The control gear of a welding positioner is wired on the bench and then put into its cabinet in one go. Design what it is mounted on; 200 a year.

Coordinates from the cabinet's centre, x right, y up:

- Cabinet: four M6 standoffs at (±165, ±220), 14.5 mm off the rear wall. The door opening is 386 × 496 mm.
- Three 250 mm rails: M4 screws at x −167 and 67, at y 165, 20 and −190.
- Two inverters: M4 screws at x 130, at y 207 and 53, and at −8 and −162.
- Earth screw, M4, at (70, −140).
- Relay board: six M3 press-in standoffs at x −155, −76 and −35, at y −78 and −132.

The gear weighs about 5 kg. The rails must be earthed through their mounting.

It is one flat sheet, 370 × 480 × 2 mm, which passes through the door opening with 8 mm to spare on every side.

The sheet is galvanised DX51D, laser-cut and left unpainted. The rails then touch bare zinc and are earthed as soon as they are screwed down, with no paint to scrape off.

The eleven M4 points get clinch nuts in 5.4 mm holes, pressed in from behind, where the 14.5 mm gap to the cabinet's wall gives them room. That way all the gear is fitted from the front, on the bench. Six 4.2 mm holes take the relay board's standoffs.

Four 6.6 mm holes fit the cabinet's M6 standoffs and allow a little play in hanging the loaded plate. The corners have a 5 mm radius, to spare hands and wires.

The part in CadQuery (millimetres):

```python
"""Backplate."""

import cadquery as cq

CLEAR = {3: 3.4, 4: 4.5, 5: 5.5, 6: 6.6, 8: 9, 10: 11, 12: 13.5, 14: 15.5}
CLINCH_HOLE = 5.4  # for self-clinching nuts M4
STANDOFF_D = {3: 4.2, 6: 8.7}

PLATE_W = 370
PLATE_H = 480
PLATE_T = 2
PLATE_HOLES = (330, 440)
RAIL_LONG = 250
RAIL_X = -50
RAIL_YS = (165, 20, -190)
RAIL_HOLES = [(RAIL_X + side * (RAIL_LONG / 2 - 8), y) for y in RAIL_YS for side in (-1, 1)]
INVERTER, INVERTERS_AT, FOOT = (72, 142, 130), {"tilt": (130, 130), "turn": (130, -85)}, 12
UNIT_HOLES = [(x, y + side * (INVERTER[1] + FOOT) / 2) for x, y in INVERTERS_AT.values() for side in (-1, 1)]
BOARD_W = 130
BOARD_H = 64
BOARD_AT = (-95, -105)
BOARD_PROP = 19
BOARD_HOLES = [(x, side * (BOARD_H / 2 - 5)) for x in (5 - BOARD_W / 2, BOARD_PROP, BOARD_W / 2 - 5) for side in (-1, 1)]
BOARD_POSTS = [(BOARD_AT[0] + x, BOARD_AT[1] + y) for x, y in BOARD_HOLES]
EARTH_AT = (70, -140)
PLATE_NUTS = RAIL_HOLES + UNIT_HOLES + [EARTH_AT]

result = (
    cq.Workplane("XY")
    .box(PLATE_W, PLATE_H, PLATE_T, centered=(True, True, False))
    .edges("|Z")
    .fillet(5)
    .faces(">Z")
    .workplane(origin=(0, 0, PLATE_T))
    .rarray(*PLATE_HOLES, 2, 2)
    .hole(CLEAR[6])
    .pushPoints(PLATE_NUTS)
    .hole(CLINCH_HOLE)
    .pushPoints(BOARD_POSTS)
    .hole(STANDOFF_D[3])
)
```
